Design the tube that carries a cargo drone's rotor arm from the body to its folding joint; 480 are needed a year. It is bonded over an octagonal spigot at each end, 38.2 mm wide and 42.2 mm high with 6.4 mm × 45° corners, 45 mm long, with the two shoulders 238 mm apart and M4 cross threads 32 mm from each shoulder, top and bottom. The rotors push up with 370 N, 745 mm from the body-end shoulder; cables run inside, rain falls outside, and a latch lever swings 24 mm below the tube's axis under the last 55 mm at the joint end.

The tube works in bending, worst near the body. An octagon that follows the spigots also stops the arm turning on them. At 480 a year one extrusion die is worthwhile, and 6063-T6 extrudes well in thin walls.

The section is 42 by 46 mm with a 1.8 mm wall, which leaves 0.1 mm a side for adhesive. Ordinary extrusion tolerance, some ±0.3 mm on these widths, could use up that gap and keep the tube off its spigots. So the bar is ordered with an inside of 38.4 by 42.4 mm, +0.2/−0.1 mm, and tried with a plug of 38.3 by 42.3 mm. It is sawn to 238 mm. At the body-end screw holes the moment is 370 N × 0.713 m = 264 N m. With the holes taken out and the spigot ignored, that gives 91 MPa, about half of what the alloy bears before it yields.

Holes of 4.5 mm take the M4 screws 32 mm from each end. The body end has them top and bottom. The joint end has one on top only: the lever passes 1 mm under the tube there, and a screw head would foul it.

The part in build123d (millimetres):

```python
"""Inner arm."""

import math
from functools import cache
from build123d import *

CLEAR = {2.5: 2.9, 3: 3.4, 4: 4.5, 5: 5.5, 6: 6.6}
ARM_W, ARM_H, ARM_C = 42, 46, 8
ARM_WALL = 1.8
ROOT_S, FOLD_S = 68, 366  # along the arm from where the two arms of one side meet: the body-end shoulder and the folding joint
SPIGOT_SCREW = 32
SLEEVE_L = 60
INNER_ARM_L = FOLD_S - SLEEVE_L - ROOT_S


def outline(points, radius=0, only=None):
    """A polygon; its corners, or only the listed ones, are rounded."""
    face = Face(Wire.make_polygon(points))
    corners = [v for v in face.vertices() if only is None or any((Vector(v) - Vector(p)).length < 0.01 for p in only)]
    face = face.fillet_2d(radius, corners) if radius else face
    return -face if face.normal_at().Z < 0 else face


def octagon_points(width, height, corner):
    half = [(width / 2 - corner, -height / 2), (width / 2, corner - height / 2), (width / 2, height / 2 - corner), (width / 2 - corner, height / 2)]
    return half + [(-x, -y) for x, y in half]


def arm_points(inset=0):
    return octagon_points(ARM_W - 2 * inset, ARM_H - 2 * inset, ARM_C - 2 * inset * math.tan(math.radians(22.5)))


def bore(diameter, depth, mode=Mode.SUBTRACT):
    """A flat-bottomed hole below each current location."""
    Cylinder(diameter / 2, depth, align=(Align.CENTER, Align.CENTER, Align.MAX), mode=mode)


def arm_tube(length, last_hole):
    with BuildPart() as tube:
        with BuildSketch(Plane.YZ):
            add(outline(arm_points()))
            add(outline(arm_points(ARM_WALL)), mode=Mode.SUBTRACT)
        extrude(amount=length)
        for x, depth in ((SPIGOT_SCREW, ARM_H), (length - SPIGOT_SCREW, last_hole)):
            with Locations((x, 0, ARM_H / 2)):
                bore(CLEAR[4], depth)
    return tube.part


@cache
def make_inner_arm():
    """No screw head stands under its outer end, where the latch lies."""
    return arm_tube(INNER_ARM_L, ARM_H / 2)


result = make_inner_arm()
```
